A toy robot wears a glowing blue U-shaped emblem on its white ABS chest. This part covers the lamp.

- Datum, mm: x from the midplane, y above the floor, z forward of the shell's seam.
- Chest surface, y: half width/depth. 90: 36.5/29.3; 99: 37.5/30; 110: 39.3/30.3; 120: 39/29.3; 128: 36.7/27. Superellipse, exponent 3.
- Recess 1.2 deep, its floor parallel to the surface. Half outline at z 28, x/y: 0/111.6, 6.7/112.8, 11.5/116.7, 14.5/122.7, 17.8/125.8, 22.3/126.6, 27/123.8, 29.3/118, 29.9/112.8, 28.5/109, 23.6/105, 18.7/99.2, 13.6/94.7, 7/92.3, 0/91.8. Its sides close 1° forward.
- In its floor: 2.25 holes at x ±18, y 110; a light slot 18 x 10 centred at y 102.
- One lamp must light the emblem without looking bare.
- Stand at most 2 proud; survive a 90 N pull.
- 200,000 a year.

The lens must be clear, blue and bond to an ABS chest. Transparent blue ABS, injection moulded, does all three, because solvent cement welds it to its own kind.

It follows the chest's curve and stands 0.9 mm proud, with its outer edge rounded to 0.9 mm so that fingers find little hold. The window is 1.4 mm thick. A rim 1.4 mm wide runs round the back and leaves 0.05 mm over the recess floor for cement. Its area is about 165 x 1.4 = 230 mm², so a 90 N pull is 0.4 MPa.

Inside the rim the back is hollowed, which leaves a gap of 0.7 mm where light from the slot can spread. Fifty-four small cones, 0.5 mm high, follow the outline 2.9 mm in from the edge and show through as a beaded border.

With a smooth back, the clear window would show the lamp bare through all 18 x 10 mm of the slot. The mould's core is therefore spark-eroded to about Ra 3 µm where it forms the window's back, which comes out matt and scatters the light. How evenly the arms of the U then glow is still to be tried with the lamp.

There is 0.1 mm of play round the edge, so the recess places the lens while the cement sets. Two 2 mm pegs enter the floor's holes first and guide it in; they have 0.125 mm of play a side, and do not locate it.

The model, in FreeCAD:

```python
"""Chest lens."""

import math
import FreeCAD as App
import Part
from FreeCAD import Vector

DRAFT = 1.0
PLAY = 0.1  # round an insert in its window
TORSO = [(56.5, -16, 16, 16, 13, 2.3), (65, -24, 24, 23, 18.5, 2.5), (72, -29.5, 29.5, 27, 22, 2.8), (80, -34, 34, 28.8, 24.5, 3),
         (90, -36.5, 36.5, 29.3, 26, 3), (99, -37.5, 37.5, 30, 26.5, 3), (110, -39.3, 39.3, 30.3, 27, 3), (120, -39, 39, 29.3, 26.5, 3),
         (128, -36.7, 36.7, 27, 25, 3), (137.7, -33.5, 33.5, 24.5, 23, 3)]
TORSO_ENDS = ((3.5, "dome"), (5, "flat"))
CHEST_LENS = [(0, 111.6), (6.7, 112.8), (11.5, 116.7), (14.5, 122.7), (17.8, 125.8), (22.3, 126.6), (27, 123.8), (29.3, 118), (29.9, 112.8),
              (28.5, 109), (23.6, 105), (18.7, 99.2), (13.6, 94.7), (7, 92.3), (0, 91.8)]
CHEST_RISE, CHEST_SUNK, CHEST_PEGS, CHEST_PEG_D = 0.9, 1.2, [(18, 110), (-18, 110)], 2


def tan(degrees):
    return math.tan(math.radians(degrees))


def both_ways(points):
    """A half outline and its mirror image."""
    return points + [(-p[0], *p[1:]) for p in reversed(points) if p[0]]


def outline(points, grow=0.0, z=0.0):
    """A closed wire, grown outward. It runs smoothly through (x, y)."""
    at = [Vector(x, y, z) for x, y in points]
    turn = math.copysign(1, sum(a.x * b.y - a.y * b.x for a, b in zip(at, at[1:] + at[:1])))
    ways = [(b - a).normalize() for a, b in zip(at, at[1:] + at[:1])]
    stops = []
    for k, spot in enumerate(at):
        come, go = ways[k - 1], ways[k]
        mitre = (come + go).cross(Vector(0, 0, turn)) * (1 / (1 + come.dot(go)))
        stops.append(spot + mitre * grow)
    curve = Part.BSplineCurve()
    curve.interpolate(stops, PeriodicFlag=True)
    return Part.Wire([curve.toShape()])


def prism(points, z0, z1, grow, true_at):
    """An outline drawn from z0 to z1; it narrows that way by the draft, and has its size at true_at."""
    first = grow + abs(true_at - z0) * tan(DRAFT)
    return Part.makeLoft([outline(points, first, z0), outline(points, first - abs(z1 - z0) * tan(DRAFT), z1)], True, True)


def spline(points, start, finish):
    """A cubic curve through the points at parameters 0, 1, 2..., with the given derivatives at its ends."""
    last = len(points) - 1
    factors, terms = [0.0], [start]
    for k in range(1, last):
        factors.append(1 / (4 - factors[-1]))
        terms.append(((points[k + 1] - points[k - 1]) * 3 - terms[-1]) * factors[-1])
    slopes = [finish]
    for factor, term in zip(reversed(factors[1:]), reversed(terms[1:])):
        slopes.append(term - slopes[-1] * factor)
    slopes = [start] + slopes[::-1]
    poles = [points[0], points[0] + start * (1 / 3)]
    for k in range(1, last):
        poles.append(points[k] * 2 - points[k + 1] + (slopes[k] * 2 + slopes[k + 1]) * (1 / 3))
    poles += [points[-1] - finish * (1 / 3), points[-1]]
    curve = Part.BSplineCurve()
    curve.buildFromPolesMultsKnots(poles, [4] + [1] * (last - 1) + [4], [float(k) for k in range(last + 1)], False, 3)
    return curve.toShape()


def section(y, x0, x1, depth, n, lean, tilt, past):
    """Half a superellipse of fullness n at height y. Its flanks lean in by the draft, and its plane is tilted likewise."""
    x, half, lean = (x0 + x1) / 2, (x1 - x0) / 2, min(lean * depth, 0.3 * (x1 - x0))
    fine = []
    for k in range(201):
        t = k * math.pi / 200
        r = math.sin(t) ** (2 / n) if 0 < k < 200 else 0
        h = (depth + past) * r - past
        fine.append(Vector(x + (half - lean * r) * math.copysign(abs(math.cos(t)) ** (2 / n), math.cos(t)), y + tilt * h, h))
    run = [0.0]
    for a, b in zip(fine, fine[1:]):
        run.append(run[-1] + (b - a).Length)
    points = [fine[0]]
    for k in range(1, 12):
        s = run[-1] * k / 12
        i = max(j for j, length in enumerate(run) if length <= s)
        points.append(fine[i] + (fine[i + 1] - fine[i]) * ((s - run[i]) / (run[i + 1] - run[i])))
    points.append(fine[-1])
    start, finish = [Vector(-lean, way * tilt * depth, way * depth).normalize() * (run[-1] / 12) for way in (1, -1)]
    return Part.Wire([spline(points, start, finish), Part.makeLine(fine[-1], fine[0])])


def closed_end(row, depth, how):
    """Rows that close an end over that depth, as a dome or as a flat with an edge of that radius."""
    y, x0, x1, deep, n = row
    x, rows = (x0 + x1) / 2, []
    for f in (0.15, 0.3, 0.45, 0.6, 0.7, 0.8, 0.87, 0.93, 0.97):
        keep, edge = (f, 0) if how == "dome" else (1, abs(depth) * (1 - f))
        rows.append((y + depth * (1 - math.sqrt(1 - f * f)), x + (x0 - x) * keep + edge, x + (x1 - x) * keep - edge, deep * keep - edge, n))
    return rows


def even(rows, count):
    """Rows at even steps, on curves that pass through the given ones and never overshoot them."""
    steps = [math.hypot(b[0] - a[0], max(abs(v - u) for u, v in zip(a[1:4], b[1:4]))) for a, b in zip(rows, rows[1:])]
    rates = [[(v - u) / h for u, v in zip(a, b)] for a, b, h in zip(rows, rows[1:], steps)]
    slopes = [rates[0], *([2 * p * q / (p + q) if p * q > 0 else 0 for p, q in zip(a, b)] for a, b in zip(rates, rates[1:])), rates[-1]]
    out = []
    for i in range(count):
        s, k = i * sum(steps) / (count - 1), 0
        while k < len(steps) - 1 and s > steps[k]:
            s, k = s - steps[k], k + 1
        t, h = s / steps[k], steps[k]
        out.append([(1 + 2 * t) * (1 - t) ** 2 * a + t * (1 - t) ** 2 * h * p + t * t * (3 - 2 * t) * b + t * t * (t - 1) * h * q
                    for a, b, p, q in zip(rows[k], rows[k + 1], slopes[k], slopes[k + 1])])
    return out


def lofted(rows, ends, inset, past):
    """The front half of a smooth body, lofted upward through its rows. With inset it lies so far under the skin; it reaches past the parting plane by past."""
    rows = [(*r[:4], r[5]) for r in rows]
    near = [(rows[max(k - 1, 0)], rows[min(k + 1, len(rows) - 1)]) for k in range(len(rows))]
    rows = [(r[0], *(r[i] + way * inset * math.hypot(1, (b[i] - a[i]) / (b[0] - a[0])) for i, way in ((1, 1), (2, -1), (3, -1))), r[4]) for r, (a, b) in zip(rows, near)]
    for way, how in zip((1, -1), ends):
        first, *rest = rows[::way]
        first = (first[0] + way * inset, *first[1:])
        rows = (closed_end(first, way * max(how[0] - inset, 1), how[1]) + rest)[::way]
    rows = even(rows, 22)
    near = [(rows[max(k - 1, 0)], rows[min(k + 1, len(rows) - 1)]) for k in range(len(rows))]
    steep = [min(math.hypot(1, max(abs(b[1] - a[1]), abs(b[2] - a[2])) / (b[0] - a[0])), 4) for a, b in near]
    tilts = [tan(1.2) * (1 - 2 * k / (len(rows) - 1)) for k in range(len(rows))]
    return Part.makeLoft([section(*r, tan(1.5) * s, t, past) for r, s, t in zip(rows, steep, tilts)], True, False, False, 8)


def softened(panel, radius):
    """A panel with the edges of its outer face rounded."""
    face = max(panel.Faces, key=lambda face: face.CenterOfMass.z)
    return panel.makeFillet(radius, face.Edges)


def on_skin(skin, x, y):
    """The point of a skin over x, y, and the skin's outward normal there."""
    inner = skin.common(Part.makeLine(Vector(x, y, 10), Vector(x, y, 40)))
    point = max((v.Point for v in inner.Vertexes), key=lambda p: p.z)
    face = max(skin.Faces, key=lambda face: face.Area)
    u, v = face.Surface.parameter(point)
    normal = face.normalAt(u, v)
    return point, normal if normal.z > 0 else normal * -1


def chest_window(grow=0.0):
    return prism(both_ways(CHEST_LENS), 10, 38, grow, true_at=28)


def chest_skin(inset, whole=False):
    return lofted(TORSO, TORSO_ENDS, inset, 1.5 * whole)


def make_chest_lens():
    rim, inside = outline(both_ways(CHEST_LENS), -2.9).Edges[0], chest_skin(1.4 - CHEST_RISE, True)
    panel = chest_skin(-CHEST_RISE).common(chest_window(-PLAY)).Solids[0]
    lens = softened(panel, 0.9).cut(chest_skin(CHEST_SUNK - 0.05, True))
    lens = lens.cut(inside.common(chest_window(-1.5)))  # the window's back, moulded matt to scatter the lamp's light
    extras = []
    for x, y in CHEST_PEGS:
        point, normal = on_skin(inside, x, y)
        extras.append(Part.makeCylinder(CHEST_PEG_D / 2, 4, Vector(x, y, point.z - 3.4)))
    for k in range(54):  # the beaded rim that shows through
        at = rim.valueAt(rim.getParameterByLength(rim.Length * k / 54))
        point, normal = on_skin(inside, at.x, at.y)
        extras.append(Part.makeCone(0.4, 1.2, 0.8, point - normal * 0.5, normal))
    return lens.multiFuse(extras).removeSplitter()


result = make_chest_lens()
Part.show(result)
```
